In a 3D printer's hot end, a tube must join the heater block to the cooled heat sink above it, pass 1.75 mm filament, and let little heat up. Datum: the sink's lower face, z up.

- Sink: M7 x 1 thread from z 0, 16 mm deep.
- Block: its top is at z -2.7, with an M6 x 1 thread. The nozzle's end meets the tube at z -7.7 and must seal there.
- Liner: a plastic tube with a 2 mm bore stands on the upper end at z 14.7.
- Temperatures: block up to 250 °C, sink about 50 °C; the heater gives 40 W.
- Loads: filament pushed with up to 70 N, and a 10 N knock sideways at the nozzle's tip, z -28.7.
- Quantity: one a year.

Only 2.7 mm separates hot from cold, so the neck and its material decide everything. I make the neck 3 mm across on a 2 mm bore, an area of 3.9 mm². In stainless steel, over its free 2.1 mm, it passes 16 W/mK × 3.9 mm² × 200 K / 2.1 mm = 6 W. Brass conducts about seven times as well and would drain the whole 40 W heater.

The knock acts 28 mm below the neck's upper end: 280 N mm on a section modulus of 2.13 mm³ is about 131 MPa. The 70 N push adds 18 MPa, and the sum is below the 190 MPa or more at which cold 303 yields. At 250 °C the steel is weaker, so a hot knock may still bend the neck.

A collar 8.5 across and 0.6 thick seats on the sink and fixes the depth. Behind it a 2 mm relief lets the M7 thread run out. The bore's upper mouth is chamfered 0.4, so filament doesn't catch on leaving the liner.

It is turned from bar, cold end first. The neck is cut last, while the rest is still stiff.

The part in CadQuery (millimetres):

```python
"""Heat break. Origin at its lower end, where it meets the nozzle: z 0 here is z -7.7 in the brief."""

import cadquery as cq

TUBE_BORE = 2
BREAK_COLD, BREAK_NECK, BREAK_NECK_D, BREAK_HOT, BREAK_COLLAR, THREAD_RELIEF = 14.7, 2.7, 3, 5, (8.5, 0.6), 2
BREAK_MOUTH = 0.4


def break_profile():
    """M6 into the block, the thin neck, a collar that seats on the sink, and M7 behind a relief."""
    cold, collar = BREAK_HOT + BREAK_NECK, BREAK_COLLAR[0] / 2
    under = cold - BREAK_COLLAR[1]
    return [(2.4, 0), (3, 0.6), (3, BREAK_HOT), (BREAK_NECK_D / 2, BREAK_HOT), (BREAK_NECK_D / 2, under), (collar, under), (collar, cold),
            (2.8, cold), (2.8, cold + THREAD_RELIEF), (3.5, cold + THREAD_RELIEF), (3.5, cold + BREAK_COLD - 0.6), (2.9, cold + BREAK_COLD)]


bore, top = TUBE_BORE / 2, BREAK_HOT + BREAK_NECK + BREAK_COLD
result = (
    cq.Workplane("XZ")
    .polyline([(bore, 0), *break_profile(), (bore + BREAK_MOUTH, top), (bore, top - BREAK_MOUTH)])
    .close()
    .revolve(360, (0, 0), (0, 1))
)
```
